A rail transfer car's cabinet door has a window of 258 x 164, closed by a clear flap 3 mm thick that lies flush with the door. Design the panel that holds the controls behind it, sealed off from the cabinet. Twelve a year, in foundry dust.

Datum: the window's middle and the door's outer face; the door is 2 mm sheet. To mount:
- a display with a body of 96 x 70, a front of 120 x 85 and M3 screws at ±54 and ±30;
- four 22 mm controls with 30 mm ring nuts; the key stands 35 tall, and all reach 42 behind the panel's face;
- an aerial with an M6 stem, whose whip reaches 188 to one side;
- a magnetic catch with an M4 screw, at 97 left and 13 up.

Switchgear behind the window comes to 103 mm behind the door's face.

The depth is squeezed from both sides. The key needs 35 mm under a flap that takes 3, and the controls reach 42 back toward switchgear at 103. I put the panel's face at 40. The key clears the flap by 2 mm, and at least 21 mm stay free behind the controls.

The panel is a pan of 2 mm DC01, laser-cut and folded, 264 x 170 outside. Its four flanges reach the door's back just outside the window, where they are welded on, so dust that gets past the flap stays out of the cabinet.

The display has a cutout of 97 x 71, 21 above the middle. The controls stand in a row 59 below it, 60 apart, which leaves 30 between ring nuts. The aerial's hole is in the top left corner, so the whip lies above the display and fits the width.

The part in CadQuery (millimetres):

```python
"""Control panel. A pan behind the window, so that the controls lie under the flap.

x and y start from the window's middle. z = 0 is the pan's back, 42 behind the door's outer face, and z points out toward the flap.
"""

import cadquery as cq

DOOR_T = 2
WINDOW = (258, 164)
PANEL_DEPTH = 42
KNOB_AT = (-97, 13)
DISPLAY_AT = (0, 21)
BUTTON_PITCH = 60
BUTTON_ROW = -59
BUTTON_HOLE = 22.5
AERIAL_AT = (-113, 70)
DISPLAY_BODY, DISPLAY_SCREW = (96, 70), (54, 30)
SIDES = (-1, 1)


def corners(x, y):
    return [(i * x, j * y) for i in SIDES for j in SIDES]


def folded(span, depth, thickness, plane):
    """The section of a sheet folded up at both ends, with an inner bend radius of one thickness."""
    outer = span / 2
    inner = outer - thickness
    bend = 2 * thickness
    return (
        cq.Workplane(plane)
        .moveTo(-outer, depth)
        .lineTo(-outer, bend)
        .tangentArcPoint((-outer + bend, 0), relative=False)
        .lineTo(outer - bend, 0)
        .tangentArcPoint((outer, bend), relative=False)
        .lineTo(outer, depth)
        .lineTo(inner, depth)
        .lineTo(inner, bend)
        .tangentArcPoint((outer - bend, thickness), relative=False)
        .lineTo(-outer + bend, thickness)
        .tangentArcPoint((-inner, bend), relative=False)
        .lineTo(-inner, depth)
        .close()
    )


def pan(width, height, depth, thickness):
    """A sheet on z = 0 with four flanges folded up, which meet corner to corner for a weld."""
    sheets = []
    for plane, span, run in (("XZ", width, height), ("YZ", height, width)):
        sheet = folded(span, depth, thickness, plane).extrude(run / 2 - 2 * thickness, both=True)
        flanges = (
            cq.Workplane(plane)
            .pushPoints([(s * (span - thickness) / 2, depth / 2 + 1.5 * thickness) for s in SIDES])
            .rect(thickness, depth - 3 * thickness)
            .extrude(run / 2 - thickness - 0.2, both=True)
        )
        sheets.append(sheet.union(flanges))
    return sheets[0].union(sheets[1])


BUTTONS = [((k - 1.5) * BUTTON_PITCH, BUTTON_ROW) for k in range(4)]
SCREWS = [(DISPLAY_AT[0] + x, DISPLAY_AT[1] + y) for x, y in corners(*DISPLAY_SCREW)]

panel = (
    pan(WINDOW[0] + 2 * DOOR_T + 2, WINDOW[1] + 2 * DOOR_T + 2, PANEL_DEPTH - DOOR_T, DOOR_T)
    .copyWorkplane(cq.Workplane("XY"))
    .pushPoints([DISPLAY_AT])
    .rect(DISPLAY_BODY[0] + 1, DISPLAY_BODY[1] + 1)
    .cutBlind(DOOR_T + 1)
    .pushPoints(SCREWS)
    .circle(3.4 / 2)
    .cutBlind(DOOR_T + 1)
    .pushPoints(BUTTONS)
    .circle(BUTTON_HOLE / 2)
    .cutBlind(DOOR_T + 1)
    .pushPoints([AERIAL_AT])
    .circle(6.5 / 2)
    .cutBlind(DOOR_T + 1)
    .pushPoints([KNOB_AT])
    .circle(4.5 / 2)
    .cutBlind(DOOR_T + 1)
)

result = panel
```
